Between a robot cart's spoked wheel and its motor, this hub turns in a 15 mm bore bearing, 7 mm wide, and passes on up to 1.7 N m. All depths run inboard from the wheel's back face: the bearing lies from 7.5 to 14.5 mm, behind a housing lip of 21.5 mm bore that starts at 6 mm; the 6 mm motor shaft has a flat 2.5 mm from its axis from 10.5 to 26 mm, the motor's boss starts at 26.5 mm, and a 2 mm key can enter from the side only at 21 mm. The wheel has a 10.3 mm pilot bore, 6 mm deep, and six M2.5 screws on a 19 mm circle that reach 4 mm past its back; it brings 85 N, 6 mm outboard of that face, and four hubs a year are needed.

The wheel, the bearing and the shaft must share one axis, so the hub is turned, with journal and bore cut in one chucking. 6061-T6 is light, takes threads, and is ample here: 85 x 13.5 at the shoulder is only 1.1 N m.

- Flange: 26 mm across and 5 mm thick, so the M2.5 screws get 4 mm of thread. A 10 x 4 mm spigot centres the wheel.
- Shoulder: 17 mm across, passing the housing's lip with 2.25 mm all round and stopping against the bearing at 7.5 mm.
- Journal: 15.01 mm, a light press fit. A groove behind the bearing takes a snap ring, so the hub can't pull out.
- Tail: 25 mm deep in all, 1.5 mm short of the motor's boss. An M4 set screw at 21 mm presses on the shaft's flat.

The hub is anodised, with journal, bore and threads masked.

The part in build123d (millimetres):

```python
"""Drive hub. z = 0 is the wheel's back face and z points outboard, so depths inboard are negative."""

from math import cos, radians, sin
from build123d import *

LEAD_IN = 0.5
THICK = 6
CHASSIS_W = 200
WHEEL_FACE_Y = 142
SPOKES = 6
SPOKE_ANGLE = 12.5
HUB_CIRCLE, HUB_SCREW_ANGLE = 19, 30
HUB_D, HUB_L, HUB_FLANGE, HUB_THREAD, HUB_SHOULDER_D = 26, 25, 5, 6, 17
SPIGOT_D = 10
SPIGOT_L = 4
SET_SCREW_Z = -21
SET_SCREW_ANGLE = 90 - SPOKE_ANGLE
HUB_FACE_Y = WHEEL_FACE_Y - 2 * THICK
SHAFT_D = 6
BRACKET_Y = CHASSIS_W / 2
BEARING_BORE = 15
BEARING_W = 7
JOURNAL_PRESS = 0.01
HOUSING_L = 24
LIP_T = 1.5
HUB_GROOVE_D = 14.3
HUB_GROOVE_W = 1.1
HUB_SHOULDER_Z = BRACKET_Y + HOUSING_L - LIP_T - HUB_FACE_Y
UP = (Align.CENTER, Align.CENTER, Align.MIN)
DOWN = (Align.CENTER, Align.CENTER, Align.MAX)


def polar(radius, angle):
    return radius * cos(radians(angle)), radius * sin(radians(angle))


def round_edges(part, radius):
    return part.edges().filter_by(GeomType.CIRCLE).filter_by(lambda edge: abs(edge.radius - radius) < 1e-6)


HUB_HOLES = [polar(HUB_CIRCLE / 2, HUB_SCREW_ANGLE + 360 / SPOKES * k) for k in range(SPOKES)]
SET_SCREW_SEAT = Rot(Z=SET_SCREW_ANGLE) * Pos(0, 0, SET_SCREW_Z) * Rot(Y=90)  # z points outward along the set screw

journal = (BEARING_BORE + JOURNAL_PRESS) / 2
with BuildPart() as hub:
    Cylinder(HUB_D / 2, HUB_FLANGE, align=DOWN)
    Cylinder(HUB_SHOULDER_D / 2, -HUB_SHOULDER_Z, align=DOWN)
    Cylinder(journal, HUB_L, align=DOWN)
    Cylinder(SPIGOT_D / 2, SPIGOT_L, align=UP)
    Hole(SHAFT_D / 2)
    ends = [round_edges(hub, journal).sort_by(Axis.Z)[0], round_edges(hub, SPIGOT_D / 2).sort_by(Axis.Z)[-1]]
    chamfer(round_edges(hub, HUB_D / 2) + round_edges(hub, SHAFT_D / 2) + ends, LEAD_IN)
    with BuildSketch(Plane.XY.offset(HUB_SHOULDER_Z - BEARING_W)):
        Circle(HUB_D / 2)
        Circle(HUB_GROOVE_D / 2, mode=Mode.SUBTRACT)
    extrude(amount=-HUB_GROOVE_W, mode=Mode.SUBTRACT)
    with Locations(HUB_HOLES):
        Hole(2.5 / 2, HUB_THREAD)
    with Locations(SET_SCREW_SEAT):
        Cylinder(4 / 2, HUB_D, align=UP, mode=Mode.SUBTRACT)

result = hub.part
```
